Carries 200 A from a cable lug to a meter blade and to a bypass. Origin: clamping face (x 0), blade centre (y 0), top of terminal level (z 0), in mm.

- Blade: 19 x 2.4, from x 0.15 to 2.55, tip at z 58, entering from above. It is pressed on the face with 160 to 190 N at z 64; the face must follow it.
- Pressing contact: 23.4 wide, on a 3 mm pin at x 11.6, z 50. Its 80 N spring, 12 outside and 8.8 inside, pushes from the face at z 22.
- Bypass: a 3 mm blade sweeps about y 36, z 30 with a reach of 37. It needs a flat at x 21 and presses it with 195 N.
- Lug: M8 bolt from below at x 16, y -43.5; its heel hooks an edge at x 28.3.
- Deck beneath, with 5.5 mm holes at x 10.5, y 1.5 and -18.
- Warm service. 60,000 a year.

Any joint in a 200 A path heats, so face, wings, bypass tab and terminal plate are folded from one 3 mm blank in a progressive die and tinned. CuCr1Zr conducts well and keeps its spring when warm; pure copper would soften.

The face is 19.2 mm wide at its root: 200 / (19.2 x 3) = 3.5 A/mm². It bends there to close the 0.15 mm to the blade. Its top flares back by 2.1 mm as a lead-in. The wings stand 24 mm apart to take the contact, and join the face only up to z 56, below the blade's tip.

The bypass tab rises to z 47. Its root is 29.6 mm wide, so 195 N at 30 mm gives about 130 MPa, which this alloy carries. An 8 mm peg, pushed 1.5 mm out of the face, centres the spring. Two collars 1 mm high lengthen the M4 threads to 4 mm, for screws through the deck. Bends have a 2.4 mm inside radius, with reliefs where they meet.

The part in FreeCAD (millimetres):

```python
"""Left jaw."""

import math

import FreeCAD as App
import Part
from FreeCAD import Vector

PLATE_T = 3
PLATE_R = 2.4
PLATE_SCREWS = [(10.5, -1.5), (10.5, 18)]
PLATE_COLLAR = 1
JAW_W, JAW_H, WING, WING_H, WING_Z = 24, 71.5, 15.8, 68, (4, 56)  # the wings hang on the face between these heights, below the meter blade's tip
WING_Y, JAW_OUT, FACE_Y = (JAW_W + PLATE_T) / 2, JAW_W / 2 + PLATE_T, JAW_W / 2 - PLATE_R
FLARE_Z, FLARE = 66.5, 2.1  # lead-in of the fixed face, bent instead of coined
TAB_X, TAB_Y, TAB_H = 21, (-13, 20), 47  # bypass contact
PIVOT_X = 11.6
PIVOT_Z = 50
PIVOT_D = 3
SPRING_Z = 22
PEG_D = 8
PEG_H = 1.5
LUG_X = 16
LUG_Y = 43.5
LUG_W = 29
LUG_L = 30
HEEL_W = 2
PAD = LUG_W / 2 - HEEL_W - 0.2
XY = App.Placement()
XZ = App.Placement(Vector(0, 0, 0), App.Rotation(Vector(1, 0, 0), 90))
ZY = App.Placement(Vector(0, 0, 0), App.Rotation(Vector(0, 1, 0), -90))


def rounded(*corners):
    """Polygon from corners (x, y) or (x, y, radius)."""
    points = [Vector(c[0], c[1], 0) for c in corners]
    ends, arcs = [], []
    for i, (p, c) in enumerate(zip(points, corners)):
        r = c[2] if len(c) == 3 else 0
        if not r:
            ends.append((p, p))
            arcs.append(None)
            continue
        a = (points[i - 1] - p).normalize()
        b = (points[(i + 1) % len(points)] - p).normalize()
        half = a.getAngle(b) / 2
        start, end = p + a * (r / math.tan(half)), p + b * (r / math.tan(half))
        middle = p + (a + b).normalize() * (r / math.sin(half) - r)
        ends.append((start, end))
        arcs.append(Part.Arc(start, middle, end).toShape())
    edges = []
    for i, arc in enumerate(arcs):
        edges.append(Part.LineSegment(ends[i - 1][1], ends[i][0]).toShape())
        if arc:
            edges.append(arc)
    return Part.Face(Part.Wire(edges))


def strip(points, t, r):
    """Section of a sheet t thick, bent along its middle line with inside radius r."""
    line = [Vector(x, y, 0) for x, y in points]
    normals = [Vector(a.y - b.y, b.x - a.x, 0).normalize() for a, b in zip(line, line[1:])]
    left, right = [], []
    for p, m, n in zip(line, normals[:1] + normals, normals + normals[-1:]):
        side = (m + n) * (t / 2 / (1 + m.dot(n)))
        turn = round(m.cross(n).z, 6)
        if turn > 0:
            r_left, r_right = r, r + t
        elif turn < 0:
            r_left, r_right = r + t, r
        else:
            r_left, r_right = 0, 0
        left.append((p.x + side.x, p.y + side.y, r_left))
        right.append((p.x - side.x, p.y - side.y, r_right))
    return rounded(*right, *reversed(left))


def both_ways(face, amount, plane):
    """Face drawn in a plane, extruded by amount to each side of it."""
    solid = face.translated(Vector(0, 0, -amount)).extrude(Vector(0, 0, 2 * amount))
    return solid.transformed(plane.toMatrix())


def halfshear(part, base, axis, d, h, t):
    """Round peg pushed out of a face of a sheet t thick, with its pit behind."""
    peg = Part.makeCylinder(d / 2, t + h, base - axis * t, axis)
    pit = Part.makeCylinder(d / 2, h, base - axis * t, axis)
    return part.fuse(peg).cut(pit)


def handed(hand, *corners):
    return rounded(*[(x, hand * y, *r) for x, y, *r in corners])


def plate_plan(hand, face=-PLATE_T, tab=TAB_X + PLATE_T):
    """A jaw's foot and terminal plate seen from the front, between x = face and x = tab; hand is the way to its lug."""
    root, back, relief, end, y1 = TAB_X - PLATE_R - 0.5, -1, FACE_Y + 3.2, LUG_Y + LUG_L / 2, TAB_Y[1]
    return handed(hand, (face, -FACE_Y), (tab, -FACE_Y), (tab, y1), (root, y1), (root, y1 + 3.5, 1.5),
                  (LUG_X + PAD, y1 + 3.5, 2), (LUG_X + PAD, end, 2), (back, end, 2), (back, relief, 1.5), (PLATE_R + 0.5, relief, 1.5), (PLATE_R + 0.5, FACE_Y), (face, FACE_Y))


hand = -1

x, mid, (y0, y1), (low, high) = TAB_X + PLATE_T / 2, -PLATE_T / 2, TAB_Y, WING_Z
wings = strip([(WING, -WING_Y), (mid, -WING_Y), (mid, WING_Y), (WING, WING_Y)], PLATE_T, PLATE_R).extrude(Vector(0, 0, WING_H))
outline = rounded((-PLATE_T, low), (8, low, 2), (WING, PIVOT_Z - 5, 5), (WING, PIVOT_Z + 5, 5), (8, WING_H, 1.5), (PLATE_R, WING_H, 1.5), (PLATE_R, high), (-PLATE_T, high))
wings = wings.common(both_ways(outline, JAW_OUT, XZ))
wings = wings.cut(Part.makeCylinder(PIVOT_D / 2 + 0.05, 2 * JAW_OUT + 2, Vector(PIVOT_X, -JAW_OUT - 1, PIVOT_Z), Vector(0, 1, 0)))

# the tab that the bypass blade wipes onto
tab = both_ways(strip([(WING, mid), (x, mid), (x, TAB_H)], PLATE_T, PLATE_R), y1, XZ)
outline = handed(hand, (-PLATE_T, -FACE_Y), (5, -FACE_Y, 3), (12, y0, 3), (TAB_H, y0, 2), (TAB_H, 4, 4), (15, y1, 5), (-PLATE_T, y1))
tab = tab.common(both_ways(outline, TAB_X + PLATE_T, ZY))

# the face that the meter's blade is clamped to
face = both_ways(strip([(WING, mid), (mid, mid), (mid, FLARE_Z), (mid - FLARE, JAW_H)], PLATE_T, PLATE_R), FACE_Y, XZ)

whole = tab.fuse(face).fuse(wings).removeSplitter()
whole = halfshear(whole, Vector(0, 0, SPRING_Z), Vector(1, 0, 0), PEG_D, PEG_H, PLATE_T)
whole = whole.fuse(plate_plan(hand, PLATE_R, TAB_X - PLATE_R).extrude(Vector(0, 0, -PLATE_T))).removeSplitter()
for sx, sy in PLATE_SCREWS:  # tapped M4 collars
    whole = whole.fuse(Part.makeCylinder((4 + PLATE_T) / 2, PLATE_COLLAR, Vector(sx, hand * sy, 0)))
    whole = whole.cut(Part.makeCylinder(2, 2 * PLATE_T, Vector(sx, hand * sy, -PLATE_T)))
whole = whole.cut(Part.makeCylinder(4.2, 3 * PLATE_T, Vector(LUG_X, hand * LUG_Y, -2 * PLATE_T)))

result = whole.removeSplitter()
Part.show(result)
```
